- The exchangeable jaw of a robot gripper's finger, 10,000 a year.
- Datum: the finger's end face for heights, and the gripping plane for distances back from it.
- End face: 22 mm wide, from 1 to 16 mm behind the gripping plane. It has two M3 threads 11.8 mm back and 7 mm apart, 5.3 mm deep, and two 2 mm dowels 4.5 mm back and 8 mm apart, standing 3 mm proud.
- A rubber pad, 20.6 × 36.1 × 1 mm, is bonded to the jaw and forms the gripping plane.
- Load: up to 310 N square to the pad, at worst at its far end.
- The jaw should be slim behind the pad, to reach between parts.
- Workshop air with coolant mist; users change jaws with a hex key.

Seen from the side, this is an L: a foot for the screws and a blade for the pad. That outline is the same across the whole width, so I have it extruded in 6061 and saw off 22 mm lengths. Only holes and bevels are left for the mill, and anodising finishes it.

The blade rises 37.5 mm above the finger and is 5.5 to 5.8 mm thick. With 310 N at its very end, the root 25.5 mm below sees 310 × 25.5 / (22 × 5.8² / 6) = 64 MPa, far below what 6061-T6 bears.

The screws stand behind the blade, where a key reaches them from the tip's side. Their heads sit in 6 mm counterbores on 3.5 mm of metal. The foot tips about its rounded back edge, only 3.4 mm behind them, so the same end load pulls each with 310 × 37.5 / 3.4 / 2 = 1.7 kN. That is about three quarters of a class 70 stainless M3's yield, and more than the 1.5 kN or so to which one can safely be tightened, so the foot would lift at a full grip. The jaw therefore needs stainless screws of class 80, which yield at 3.0 kN, greased and tightened to 1.2 N m: that clamps with 1.2 / (0.2 × 0.003) = 2.0 kN each, more than the pull. The dowels locate the jaw, so a new one comes back to the same place.

The model, in CadQuery:

```python
"""Fingertip. The finger's end face is at y = 8.5 and the gripping plane at x = -6; y runs toward the jaw's tip, x away from the grip, and z across the width."""

from math import radians, tan
import cadquery as cq

TIP_BEVEL = 0.7
PAD_IN, PAD_T, TIP_BASE, TIP_END, TIP_HALF = 6, 1, 8.5, 46, 11
SCREW_CLEAR, SCREW_HEAD = 3.4, 6
DOWEL, DOWEL_DEPTH = 2.02, 3.5
DOWEL_PILOT, PILOT_DEPTH = 1.8, DOWEL_DEPTH + 0.6

TIP_SCREWS, TIP_SEAT, TIP_DOWELS = ((5.8, 3.5), (5.8, -3.5)), TIP_BASE + 3.5, ((-1.5, 4), (-1.5, -4))
TIP_CORNERS = [(PAD_T - PAD_IN, TIP_BASE, 0.8), (10, TIP_BASE, 0.8), (10, 16.5, 3), (0.8, 20.5, 4), (0.5, TIP_END, 1.5), (PAD_T - PAD_IN, TIP_END, 0.8)]

piece = (
    cq.Workplane("XY", origin=(0, 0, -TIP_HALF))
    .polyline([(x, y) for x, y, r in TIP_CORNERS])
    .close()
    .extrude(2 * TIP_HALF)
)
for x, y, r in TIP_CORNERS:
    piece = piece.edges(cq.selectors.NearestToPointSelector((x, y, 0))).fillet(r)
piece = piece.faces("|Z").edges().chamfer(TIP_BEVEL)

# Screw holes from the end face, with flat seats for the heads
clearance = cq.Workplane("XZ", origin=(0, TIP_BASE, 0)).pushPoints(TIP_SCREWS).circle(SCREW_CLEAR / 2).extrude(-5)
seats = cq.Workplane("XZ", origin=(0, TIP_SEAT, 0)).pushPoints(TIP_SCREWS).circle(SCREW_HEAD / 2).extrude(-9)
piece = piece.cut(clearance).cut(seats)

# Reamed dowel holes, with the pilot drill's point at the bottom
dowel_hole = (
    cq.Workplane("XY")
    .polyline([
        (0, 0),
        (DOWEL / 2, 0),
        (DOWEL / 2, DOWEL_DEPTH),
        (DOWEL_PILOT / 2, DOWEL_DEPTH),
        (DOWEL_PILOT / 2, PILOT_DEPTH),
        (0, PILOT_DEPTH + DOWEL_PILOT / 2 * tan(radians(20))),
    ])
    .close()
    .revolve(360, (0, 0, 0), (0, 1, 0))
)
for x, z in TIP_DOWELS:
    piece = piece.cut(dowel_hole.translate((x, TIP_BASE, z)))

result = piece
```
